This piece joins the lifting mast of an ice cream kiosk to the plastic holder that carries the cup. Once taught, the cup's height mustn't slip, even if a customer puts 100 N on the cup.

Datum is the mast's axis and the seat on its top. The mast is 20 mm square. Its seat is 15 mm square, stands 2 mm above the mast's walls, reaches 8 mm towards the cup and has an M5 thread on the mast's axis. There's an M4 thread in each side of the mast, 15 mm below the seat.

The holder's neck is 20 mm wide and begins 68 mm out. A 16 mm wide pad on it stands 2 mm high, up to the seat's level, with upright M4 screws at 76 and 88 mm. The cup's centre is 220 mm out. With the arm down, a 45 mm round guide lies 22 mm below the seat. It gets splashed and wiped daily. 120 a year.

The seat and the pad lie at one level, so a single flat web can rest on both. Height is then set by faces in contact, and not by friction at a side screw.

The arm is an inverted channel of 1.5 mm stainless 304, laser cut and bent, 114 mm long. Its cheeks are 20 mm apart inside, so they fit the mast and the holder's neck and keep both in line. They end 20 mm below the seat, 2 mm clear of the guide. Left square, the laser-cut edges would cut the hand that wipes them, so they're brushed round by 0.2 to 0.5 mm on both faces, all round, while the blank is still flat. The program gives this as a note and draws them square.

At the seat's front edge the moment is 100 N x 212 mm = 21 N m. The channel's section modulus there is about 326 mm³, so it sees 65 MPa against a yield of about 205 MPa. A flat strip of that sheet would simply fold.

The tail pulls up on its screws with 21.2 N m / 8 mm = 2.65 kN. The M5 can hold that alone: on its 14.2 mm² it's about 190 MPa, against a yield of 450 MPa for an A2-70 screw. The holes, like the holder's two, have normal clearance, so the two M4s only help by friction. Keep them tight all the same, as they spare the web round the M5's head.

CAD program (CadQuery, mm):

```python
"""Arm. The mast's axis is x = y = 0, its seat lies at z = 500, and the cup is towards +x."""

import cadquery as cq

CLEAR = {3: 3.4, 4: 4.5, 5: 5.5, 6: 6.6, 8: 9}  # clearance holes, ISO 273
# every laser-cut edge is brushed round by 0.2 to 0.5 on both faces, before bending; drawn square
MAST = 20
ARM_T, ARM_X, ARM_Z = 1.5, (-14, 100), (480, 501.5)
ARM_SCREW_Z = 485
HOLDER_SCREW_X = (76, 88)


def block(width, top, r):
    """A block along the arm, from its lower edge up to top, with its two upper long edges rounded."""
    return (
        cq.Workplane("XY", origin=(ARM_X[0], 0, ARM_Z[0]))
        .box(ARM_X[1] - ARM_X[0], width, top - ARM_Z[0], centered=(False, True, False))
        .edges("|X and >Z")
        .fillet(r)
    )


half, (low, high) = MAST / 2 + ARM_T, ARM_Z

# bent sheet; the inside radius equals the thickness
part = block(2 * half, high, 2 * ARM_T).cut(block(MAST, high - ARM_T, ARM_T))

part = (
    part.copyWorkplane(cq.Workplane("XZ", origin=(0, -half, 0)))
    .pushPoints([(0, ARM_SCREW_Z)])
    .hole(CLEAR[4], 2 * half)
)

top = cq.Workplane("XY", origin=(0, 0, high))
part = part.copyWorkplane(top).pushPoints([(0, 0)]).hole(CLEAR[5], ARM_T)
part = part.copyWorkplane(top).pushPoints([(x, 0) for x in HOLDER_SCREW_X]).hole(CLEAR[4], ARM_T)

result = part
```
